Everything below the drone's hull hangs on this piece, and it also cools the electronics. Two a year; rain and wet grass.

Datum: aircraft centre at the hull seam, x right to left, y fore and aft, z up.

- Belly: flat at z = −48, M3 screws at (±36, ±30). Four openings, 22 × 48 mm, centred at (±17.5, ±29), must be closed from below. Speed controllers lie in them and give off 10 W together.
- Costume plates: upright at y = ±96, M3 at x = ±24, z = −78 and −88.
- Bun: M3 from below at (±22, ±106), z = −116.
- Net rod: along y at x = −36, z = −108.5, screwed at both ends.
- Release unit: on a face at x = 46, M3 at y = 4 and 56, z = −58.5.
- A hot dog, 170 × 56 × 52 mm, sits centred with its underside at z = −111 and leaves downward.

A hard landing loads it with about 150 N downward.

Heat and load want the same thing here: one continuous piece of aluminium. A single 1.21 mm sheet, laser cut and bent six times, puts every interface on one part and needs no tool.

The top lies on the belly in sealant and closes the four openings, so the controllers bond straight to it. About 0.05 m² of surface faces the open air. At 8 W/m²K, 10 W warms it by 25 K.

At each end a leg drops to z = −116 and turns outward into a foot for the bun. The legs stand 189.6 mm apart inside, so the hot dog has nearly 10 mm at each end. The costume plates and net rod screw to them.

Side flanges 17 mm deep stiffen the top, and one carries the release unit. Clinch nuts serve the bun and release screws, since sheet this thin holds no thread. Windows in top and legs save mass, clear of the controllers.

CAD program (CadQuery, mm):

```python
"""Hanger. A channel under the belly, with two legs for the formers and the net, and feet for the bun. The origin is on the seam.
It is also the speed controllers' heat plate: 0.05 m2 in the open bay shed their 10 W at about 25 K."""

import cadquery as cq

BELLY = 48
M3_CLEAR = 3.4
CLINCH_HOLE = 4.2
SHEET = 1.21
BEND_R = 1.5
HANGER_X, HANGER_Y, HANGER_LEG_X, HANGER_FLANGE, HANGER_FOOT_Z, HANGER_FOOT_Y = 46, 96, 42, 17, -116, 114
HANGER_DEPTH = BELLY + 0.1  # it is bedded on a film of sealant
HANGER_WINDOWS = [(0, y, 56, 25) for y in (-76, 76)]
LEG_WINDOW = (0, -83, 30, 44)
FLANGE_Y, CORNER_R = HANGER_Y - 8, 4
POSTS = [(x, y) for x in (-36, 36) for y in (-30, 30)]
FORMER_BOLTS = [(x, z) for x in (-24, 24) for z in (-88, -78)]
BUN_SCREWS = [(x, y) for x in (-22, 22) for y in (-106, 106)]
ROD_X = -36
ROD_Z = -108.5
BRACKET_SCREWS = [(4, -58.5), (56, -58.5)]


def is_bend(edge):
    """True for the legs' bends, false for the feet's free ends."""
    return abs(edge.Center().y) < HANGER_Y + 1


top, sole = -HANGER_DEPTH - SHEET / 2, HANGER_FOOT_Z + SHEET / 2
side, hem = HANGER_X - SHEET / 2, -HANGER_DEPTH - HANGER_FLANGE
over, under = -HANGER_DEPTH, -HANGER_DEPTH - SHEET
leg_in, foot_top = HANGER_Y - SHEET, HANGER_FOOT_Z + SHEET
side_in = HANGER_X - SHEET

legs = (
    cq.Workplane("YZ", origin=(-HANGER_LEG_X, 0, 0))
    .polyline([
        (-HANGER_FOOT_Y, HANGER_FOOT_Z), (-leg_in, HANGER_FOOT_Z), (-leg_in, under),
        (leg_in, under), (leg_in, HANGER_FOOT_Z), (HANGER_FOOT_Y, HANGER_FOOT_Z),
        (HANGER_FOOT_Y, foot_top), (HANGER_Y, foot_top), (HANGER_Y, over),
        (-HANGER_Y, over), (-HANGER_Y, foot_top), (-HANGER_FOOT_Y, foot_top),
    ])
    .close()
    .extrude(2 * HANGER_LEG_X)
    .edges("|X exc (>Z or <Z)").filter(is_bend).fillet(BEND_R)
    .edges("|X and (>Z or <Z)").filter(is_bend).fillet(BEND_R + SHEET)
)
channel = (
    cq.Workplane("XZ", origin=(0, FLANGE_Y, 0))
    .polyline([
        (-HANGER_X, hem), (-HANGER_X, over), (HANGER_X, over), (HANGER_X, hem),
        (side_in, hem), (side_in, under), (-side_in, under), (-side_in, hem),
    ])
    .close()
    .extrude(2 * FLANGE_Y)
    .edges("|Y exc (>Z or <Z)").fillet(BEND_R)
    .edges("|Y and >Z").fillet(BEND_R + SHEET)
)
hanger = legs.union(channel)

for x, y, w, h in HANGER_WINDOWS:
    hanger = hanger.cut(
        cq.Workplane("XY").box(w, h, 2 * SHEET).edges("|Z").fillet(CORNER_R).translate((x, y, top))
    )
hanger = hanger.cut(
    cq.Workplane("XY", origin=(0, 0, top)).pushPoints(POSTS).circle(M3_CLEAR / 2).extrude(SHEET, both=True)
)

x, z, w, h = LEG_WINDOW
hanger = hanger.cut(
    cq.Workplane("XY").box(w, 2 * (HANGER_Y + 1), h).edges("|Y").fillet(CORNER_R).translate((x, 0, z))
)
hanger = hanger.cut(
    cq.Workplane("XZ")
    .pushPoints([*FORMER_BOLTS, (ROD_X, ROD_Z)])
    .circle(M3_CLEAR / 2)
    .extrude(HANGER_Y + 1, both=True)
)

hanger = hanger.cut(
    cq.Workplane("XY", origin=(0, 0, sole)).pushPoints(BUN_SCREWS).circle(CLINCH_HOLE / 2).extrude(SHEET, both=True)
)
hanger = hanger.cut(
    cq.Workplane("YZ", origin=(side, 0, 0)).pushPoints(BRACKET_SCREWS).circle(CLINCH_HOLE / 2).extrude(SHEET, both=True)
)

result = hanger
```
